Each of the drone's eight arms folds down by hand on a level hinge, several times a day, for years. Please design the pin: 1,600 a year.

It passes through an aluminium bracket with two cheeks, 52 mm over the outside and 38.2 mm between, each bored 6 mm. Between them sits the arm's root with two dry, PTFE-lined bushes, 6 mm bore. From the pin's middle, the bushes cover 11 to 19 mm on each side.

At full lift the arm pulls on the pin with 950 N, square to it and shared equally by the bushes. The pin must not wander endways, and a workshop must be able to take it out with hand tools from either side. There is free room outside both cheeks. Expect crop chemicals, dust and no grease.

A dry bush lives by the surface that runs in it, so the pin wants to be hard, smooth and rustproof. It is turned from stainless 420, hardened, and ground to 5.97 mm, which leaves 0.03 mm of play in the 6 mm bores.

It is 52 mm long, flush with the cheeks. Each end is tapped M4, 13 mm deep, for a button-head screw. The heads are wider than the bore and keep the pin in place, and either one can come out to let the pin be pushed through.

The tapped holes run past the cheeks' inner faces, so the loaded section is a ring of 5.97 over 4. Taking 475 N a side and a 7.5 mm lever from bush middle to cheek middle, the bending stress is 475 x 7.5 / 16.7 = 213 MPa. That is far below what hardened 420 bears. Chamfers of 0.3 mm help it past the bush linings.

The model, in CadQuery:

```python
"""Hinge pin."""

import cadquery as cq

PIVOT_D = 6
PIVOT_PLAY = 0.03
PIN_CHAMFER = 0.3
PIN_TAP = 13
BRACKET_W = 52

pin = (
    cq.Workplane("XY")
    .cylinder(BRACKET_W, (PIVOT_D - PIVOT_PLAY) / 2)
    .edges("%CIRCLE")
    .chamfer(PIN_CHAMFER)
    .faces(">Z")
    .workplane()
    .hole(4, PIN_TAP)
    .faces("<Z")
    .workplane()
    .hole(4, PIN_TAP)
)

result = pin
```
